A C-mount camera of 105 g, with a 2/3 inch sensor 17.5 mm behind its flange, has to stand on a microscope tube so that it can be turned, moved 2 mm up or down and clamped. Measured down from the camera's flange in its middle position, the tube's rim lies at 7 mm, and its 27.1 mm bore ends on a floor at 38 mm. Screws in the tube's wall press inward at 18 and 30 mm. The last lens is 53 mm down and sends a beam of 22 mm toward the sensor, none of which may be cut off. The camera's thread, 1 inch x 32, is 5 mm deep. The yearly number is 60.

The neck is 27 mm across, 0.1 under the tube's bore, so it slides and turns by hand without rocking. It is 36 mm long: that leaves exactly the 2 mm to the floor that the downward move needs, and both screw heights always meet plain cylinder.

The bore follows from the light. The beam narrows from 22 mm at the lens to the sensor's 11 mm diagonal over about 70 mm, so at the neck's lower end, 53.5 mm from the sensor, it is 11 + 11 x 53.5 / 70 = 19.4 mm wide. A 20 mm bore clears it.

At the top a relief groove of 24 mm, 1.5 mm wide, ends the 25.4 mm thread, so the camera's flange seats on the neck's shoulder. The groove leaves a 2 mm wall, plenty for 105 g. All of it is turned from 6061 bar and anodised black inside and out.

CAD program (CadQuery, mm):

```python
"""Camera coupler. Z runs up from the neck's lower end, and the camera's flange seats at z 36; NECK_Z and CAMERA_Z are the heights of these two places above the table."""

import cadquery as cq

BREAK = 0.5  # lead-ins and broken edges
HUB_BORE = 20
RELIEF = 1.4
RELIEF_W = 1.5
NECK_D = 27
NECK_Z = 472
C_MOUNT = 25.4
C_LENGTH = 4
CAMERA_Z = 508


def turned(*outline):
    """The half section of a turned piece, through points (diameter, z)."""
    return cq.Workplane("XZ").polyline([(d / 2, z) for d, z in outline]).close()


top = CAMERA_Z - NECK_Z
coupler = turned(
    (HUB_BORE, 0),
    (NECK_D - 2 * BREAK, 0),
    (NECK_D, BREAK),
    (NECK_D, top),
    (C_MOUNT - RELIEF, top),
    (C_MOUNT - RELIEF, top + RELIEF_W),
    (C_MOUNT, top + RELIEF_W),
    (C_MOUNT, top + C_LENGTH - BREAK),
    (C_MOUNT - 2 * BREAK, top + C_LENGTH),
    (HUB_BORE, top + C_LENGTH),
).revolve(360, (0, 0, 0), (0, 1, 0))

result = coupler
```
